A two-phase hybrid stepper of 200 steps a turn has two rotor cores, each 12.5 mm long, on either side of an axially magnetised ring, and this sheet makes up both: 48 to a motor, 480,000 a year, with one separate end sheet for each core. About the axis, the stator's bore is 35.2 mm and the air gap must be 0.1 mm, while the sleeve that carries the cores is 17 mm in diameter with a flat 8 mm from the axis. The teeth of one core must stand half a pitch from those of the other, the cores pass up to 1.2 N m to the sleeve through adhesive, and the rotor turns at up to 600 rpm.

Two hundred steps from two phases call for 50 teeth, at 7.2°. Gaps 1.4 mm wide and 1 mm deep leave teeth about 0.8 mm wide at the 35 mm rim.

The half-pitch offset could come from two dies. Instead, the tooth pattern is set 1.8° from the flat in the bore, a quarter of a pitch. Turning one core over puts it 1.8° the other way, so the two stand 3.6° apart and one die makes both.

The bore is 17.1 mm, which leaves 0.05 mm a side for adhesive. The flat only picks the tooth: it is 5.7 mm wide, and with 0.05 mm of clearance it lets a core turn about 1° either way. A comb in the teeth must therefore hold the two cores 3.6° apart while the adhesive cures.

The sheet is stamped from 0.5 mm M400-50A. Four half-sheared pegs on a 12.5 mm radius, 1.52 mm across in 1.5 mm pits, lock each sheet to the next, so the die hands out finished cores. It leaves stock on the teeth, which are ground on the sleeve, because punched edges can't hold a 0.1 mm gap.

CAD program (build123d, mm):

```python
"""Rotor lamination."""

import math
from build123d import *

SHEET = 0.5
BORE_D = 35.2  # honed
LOCK_D, LOCK_H = 1.5, 0.25  # half-sheared pegs interlock the sheets
LOCK_PRESS = 0.02  # a peg is so much larger than the pit that takes it
AIR_GAP = 0.1  # between the honed bore and the cores, which are ground from the journals
ROTOR_D = BORE_D - 2 * AIR_GAP
ROTOR_TEETH = 50  # 200 full steps a turn
TOOTH_SKEW = 360 / ROTOR_TEETH / 4  # from the flat: a core that is turned over stands half a tooth off
ROTOR_GAP_W, ROTOR_GAP_DEPTH = 1.4, 1
ROTOR_LOCK_R, ROTOR_LOCKS = 12.5, 4
GLUE_GAP = 0.1  # on the diameter
SEAT_D = 17
CORE_BORE = SEAT_D + GLUE_GAP
SEAT_FLAT = 8  # from the axis
UP = (Align.CENTER, Align.CENTER, Align.MIN)


def polar(radius, degrees):
    return radius * math.cos(math.radians(degrees)), radius * math.sin(math.radians(degrees))


ROTOR_LOCK_PLACES = [polar(ROTOR_LOCK_R, 360 / ROTOR_LOCKS * (k + 0.5)) for k in range(ROTOR_LOCKS)]


def rotor_gap_angles():
    return [90 + TOOTH_SKEW + 360 / ROTOR_TEETH * k for k in range(ROTOR_TEETH)]


def rotor_outline():
    with BuildSketch() as sheet:
        Circle(ROTOR_D / 2)
        with Locations([Location(polar(ROTOR_D / 2, angle), angle) for angle in rotor_gap_angles()]):
            SlotOverall(2 * ROTOR_GAP_DEPTH, ROTOR_GAP_W, mode=Mode.SUBTRACT)
        add(core_bore(), mode=Mode.SUBTRACT)
    return sheet.sketch


def core_bore():
    with BuildSketch() as bore:
        Circle(CORE_BORE / 2)
        with Locations((0, SEAT_FLAT + GLUE_GAP / 2)):
            Rectangle(CORE_BORE, CORE_BORE, align=(Align.CENTER, Align.MIN), mode=Mode.SUBTRACT)
    return bore.sketch


outline = rotor_outline()
locks = ROTOR_LOCK_PLACES
end = False

with BuildPart() as sheet:
    extrude(outline, amount=SHEET, dir=(0, 0, 1))
    with Locations(locks):
        Cylinder(LOCK_D / 2, SHEET if end else LOCK_H, align=UP, mode=Mode.SUBTRACT)
    if not end:
        with Locations([(x, y, SHEET) for x, y in locks]):
            Cylinder((LOCK_D + LOCK_PRESS) / 2, LOCK_H, align=UP)

result = sheet.part
```
